Eight M12 screws of class 12.9, on a 74 mm radius and at 22.5° and every 45° from there, clamp the 22 mm thick cast aluminium floor of a robot arm's hub to a steel reducer, and friction alone must carry a peak torque of 2,900 N m. A part is needed under the screw heads that lets each be tightened to 70 kN without crushing the aluminium. The floor is bounded by a 110 mm bore and a 181 mm recess wall; at 0° on the same 74 mm radius a cable clamp with an M6 stud 9 mm long has to be held. The space is dry and filled with clean air, and the yearly need is 100.

Friction sets the preload: even at a coefficient of 0.1, 8 × 70 kN × 0.1 × 0.074 m = 4.1 kN m, above the 2.9 kN m peak. Directly under an 18 mm head on a 13.5 mm hole, 70 kN would press with about 630 MPa, far too much for cast aluminium.

One ring of S355 plate, 10 mm thick, spreads each head's force to a circle of nearly 30 mm. The pressure on the floor falls to about 130 MPa. The ring is 30 mm wide to match, 118 mm inside and 178 mm outside, which leaves 1.5 mm to the recess wall.

It is laser cut with eight 13.5 mm holes and then blackened. An M6 thread midway between two screws takes the cable clamp; the 9 mm stud stays within the ring's thickness.

The model, in CadQuery:

```python
"""Small pressure ring."""

import math
import cadquery as cq

CLEAR = {3: 3.4, 4: 4.5, 5: 5.5, 6: 6.6, 8: 9, 10: 11, 12: 13.5, 16: 17.5, 20: 22}
SMALL = {"output_bolts": (12, 74, 8, 22.5)}  # hollow cycloidal reducer, size 120; a bolt circle: size, radius, count, start
PRESSURE_RING = (30, 10)  # a steel ring spreads the force of the output screws over the aluminium: width and thickness


def polar(radius, angle):
    return (radius * math.cos(math.radians(angle)), radius * math.sin(math.radians(angle)))


size, radius, count, start = SMALL["output_bolts"]

ring = (
    cq.Workplane("XY")
    .circle(radius + PRESSURE_RING[0] / 2)
    .circle(radius - PRESSURE_RING[0] / 2)
    .pushPoints([polar(radius, start + 360 * k / count) for k in range(count)])
    .circle(CLEAR[size] / 2)
    .pushPoints([(radius, 0)])
    .circle(6 / 2)  # M6 for the harness clamp
    .extrude(PRESSURE_RING[1])
)

result = ring
```
